A propeller motor's mounting plate has to be fixed to the front of a carbon stalk, 40 mm across, on a high-altitude aeroplane, by a piece that stays on the stalk when the motor comes off. With the stalk's front end as datum, the plate's rear face lies 6 mm ahead; it has a pilot 37.95 across and 1.5 high, four M4 threads on 36 (upright) × 44, and motor screw heads that reach 5.5 behind that face within a 37 mm circle, while a flat heat plate runs back from it 26 mm above the axis. The joint carries 10 N m of torque, about 30 N of thrust and some 65 N of weight 100 mm ahead, down to -70 °C, and six are wanted each year.

A bonded sleeve with a flange does it. The bore is 40.1 and holds 54 mm of the stalk, so 10 N m puts only 0.07 MPa on the glue. A 4 mm cross pin, 32 behind the stalk's end, backs up the bond and could take the torque alone, at 250 N a side.

In front the bore narrows to 38. That one step does three jobs: the stalk stops against its lip, the plate's pilot centres in it, and the motor's screw heads find room in its 6 mm depth.

The flange is 4 thick and 48 × 56. The short side is upright, so its edge at 24 clears the heat plate at 26. The barrel is 46 across, which leaves 1.9 mm beside the screws' heads.

Aluminium 6061-T6 is turned for the true bore; then the flange's outline and holes are milled, and it is anodised.

The model, in build123d:

```python
"""Mount sleeve. z = 0 is the motor's face, 13 ahead of the stalk's front end; z runs forward and x up. Bonded and pinned on the stalk; its flange clears the heat plate, and its screws are reached from behind, with the nacelle that covers the motor slid back."""

from build123d import *

SIDES = (-1, 1)  # left, right
BOND = 0.1  # the glue's gap, on the diameter
LEAD_IN = 0.5
CLEAR = {3: 3.4, 4: 4.5, 5: 5.5, 6: 6.6}  # clearance holes
MOTOR_STALK = (40, 37, 1250, 3)
MOTOR_Z = 1263
MOUNT = (118, 7)
MOUNT_SLEEVE = (46, 67)
MOUNT_PIN = 45
MOUNT_FLANGE = (48, 56, 4)
FLANGE_SCREWS = (36, 44)


def turned(*corners):
    """A half section (radius, z), ready to be revolved about z."""
    with BuildSketch(Plane.XZ) as sketch:
        Polygon(*corners, align=None)
    return sketch.sketch


def grid(dx, dy):
    return [(i * dx / 2, j * dy / 2) for i in SIDES for j in SIDES]


DOWN = (Align.CENTER, Align.CENTER, Align.MAX)
MOUNT_RECESS = (38, MOTOR_Z - MOTOR_STALK[2])  # room for the screws' heads, and the stalk's stop


def radial(angle, radius, z):
    """A place on a round body, with z pointing outward."""
    return Rot(0, 0, angle) * Pos(radius, 0, z) * Rot(0, 90, 0)


def sleeve_flange():
    with BuildSketch() as flange:
        RectangleRounded(*MOUNT_FLANGE[:2], 6)
    return flange.sketch


(sleeve, long), face, bore, recess = MOUNT_SLEEVE, -MOUNT[1], MOTOR_STALK[0] / 2 + BOND / 2, MOUNT_RECESS[0] / 2
with BuildPart() as part:
    extrude(Plane.XY.offset(face) * sleeve_flange(), amount=-MOUNT_FLANGE[2])
    with Locations((0, 0, face)):
        Cylinder(sleeve / 2, long + face, align=DOWN)
    revolve(turned((0, face), (recess, face), (recess, -MOUNT_RECESS[1]), (bore, -MOUNT_RECESS[1]), (bore, LEAD_IN - long), (bore + LEAD_IN, -long), (0, -long)), Axis.Z, mode=Mode.SUBTRACT)
    with Locations(*grid(*FLANGE_SCREWS)):
        Hole(CLEAR[4] / 2)
    with Locations(radial(90, 0, -MOUNT_PIN)):
        Cylinder(4 / 2, sleeve + 2, mode=Mode.SUBTRACT)

result = part.part
```
